- Closes the upright battery bay in a toy robot's rear wall. Opens only with a screwdriver; nothing may come loose.
- Origin: centre of the opening, in the door's outer plane; y up, z inward; mm.
- Opening: 50 × 35, corners 2, with a round-ended ear 8.6 wide centred at y 21.7. It is widest at y 3, the seam between the shell's halves; each side leans in by 0.2 to the lower edge and 0.15 to the upper.
- Wall below the opening: its back is at z 2.5.
- Battery box: slots 8.6 wide at x ±13 on the lower edge, z 2.6 to 5; two rests at x ±19.3 on that edge, z 1.8; a round seat 7.8 across at (0, 21.7), floor at z 4.3.
- An M2.5 nut fills z 6.8 to 8.8 behind that seat.
- Screw: head 4.5 × 1.7, then a neck 1.8 across and 4.5 long, then 3.5 of thread.
- Cells reach out to z 3.1.
- It must survive table falls. 200,000 a year.

One screw at the top is enough if the bottom hooks in. Two tabs, 8 mm wide, reach 2.6 mm past the lower edge and lie about 0.2 mm behind the wall. Their hooked ends lie wholly outside the panel's outline, so two mould halves form them without a slide.

The panel is ABS, 1.8 mm thick, with a 0.2 mm gap all round. It lands on the two rests below and on a boss above, which ends at z 4.3 on its seat. Tightening the screw therefore does not bend it.

**Keeping the screw.** The head sinks into a well 1.7 mm deep. Under it a 1 mm web has a 2.0 mm hole: smaller than the thread, larger than the neck. The screw is driven through once and then floats 4.5 − 1 = 3.5 mm. It leaves the nut after 9.7 − 6.8 = 2.9 mm, so the door comes free with its screw.

Low ribs stand in the upper corners, clear of the cells.

The part in CadQuery (millimetres):

```python
"""Door."""

import math
import cadquery as cq

RIB = 1.2
PLAY = 0.1
FLOAT = 0.2
CLEAR_D = 2.9
BOTTOM = 6.5
TOP = 68.5
SEAM = (BOTTOM + TOP) / 2
BAY_W = 50
BAY_H = 35
BAY_R = 2
BAY_Z = 34.5
EAR_W = 8.6
EAR_UP = 21.7
DOOR_T, DOOR_PAD, DOOR_GAP, DOOR_BOSS, TAB_X, TAB_W = 1.8, 0.8, 0.2, 1.7, 13, 8
DOOR_THREAD = 2.5
DOOR_WELL = 1.7
DOOR_WEB = 1


def post(d, z0, z1, draft):
    """A round post on the ear's axis from height z0 to z1, narrowing by the draft."""
    high = abs(z1 - z0)
    cone = cq.Solid.makeCone(
        d / 2,
        d / 2 - high * math.tan(math.radians(draft)),
        high,
        cq.Vector(0, EAR_UP, z0),
        cq.Vector(0, 0, 1 if z1 > z0 else -1),
    )
    return cq.Workplane(obj=cone)


def pair(x, y=0):
    return [(-x, y), (x, y)]


def door_plate(gap=0):
    x, y = BAY_W / 2 - gap, BAY_H / 2 - gap
    side = [(x - 0.2, -y), (x, SEAM - BAY_Z), (x - 0.15, y)]  # drafted from the seam
    ear = (
        cq.Workplane("XY")
        .center(0, BAY_H / 4)
        .slot2D(2 * (EAR_UP - BAY_H / 4) + EAR_W - 2 * gap, EAR_W - 2 * gap, 90)
        .extrude(DOOR_T)
    )
    return (
        cq.Workplane("XY")
        .polyline(side + [(-u, v) for u, v in side[::-1]])
        .close()
        .extrude(DOOR_T)
        .edges("|Z")
        .filter(lambda e: abs(e.Center().y) > y / 2)
        .fillet(BAY_R - gap)
        .union(ear)
        .edges("|Z")
        .filter(lambda e: abs(e.Center().x) < EAR_W / 2 and abs(e.Center().y - y) < 0.1)
        .fillet(1 + gap)
    )


ledge, half_w, half_h = DOOR_T + DOOR_PAD, BAY_W / 2 - DOOR_GAP, BAY_H / 2 - DOOR_GAP
boss_top = ledge + DOOR_BOSS

boss = post(EAR_W - 1.2, DOOR_T, boss_top, 3).edges(">Z").fillet(0.7)
well = cq.Workplane("XY", origin=(0, EAR_UP, 0)).circle(5.2 / 2).extrude(DOOR_WELL)
neck = cq.Workplane("XY", origin=(0, EAR_UP, 0)).circle(0.8 * DOOR_THREAD / 2).extrude(boss_top)
door = (
    door_plate(DOOR_GAP)
    .union(boss)
    .cut(well)
    .cut(post(CLEAR_D + FLOAT, boss_top, DOOR_WELL + DOOR_WEB, 3))  # the thread draws back into it
    .cut(neck)  # loose on the screw's neck, too small for its thread
)

# Corner ribs
inner_face = cq.Workplane("XY", origin=(0, 0, DOOR_T))
upright = inner_face.pushPoints(pair(half_w - 0.8, half_h - 3.6)).rect(1, 5.6).extrude(DOOR_PAD)
across = inner_face.pushPoints(pair(half_w - 2, half_h - 0.8)).rect(2.4, 1).extrude(DOOR_PAD)
door = door.union(upright.union(across))

# Tabs that hook behind the shell
for x in (-TAB_X, TAB_X):
    tab = (
        cq.Workplane("YZ", origin=(x - TAB_W / 2, -half_h, DOOR_T))
        .polyline([(0, 0), (RIB, 0), (RIB, 2), (-2.6, 2), (-2.6, DOOR_PAD + PLAY), (0, DOOR_PAD + PLAY)])
        .close()
        .extrude(TAB_W)
        .edges("|X and >Z")
        .fillet(0.7)
    )
    door = door.union(tab)

pads = inner_face.pushPoints(pair(TAB_X, 4.8 - half_h)).circle(5.6 / 2).extrude(-0.15)
door = door.cut(pads)  # ejector pads

result = door
```
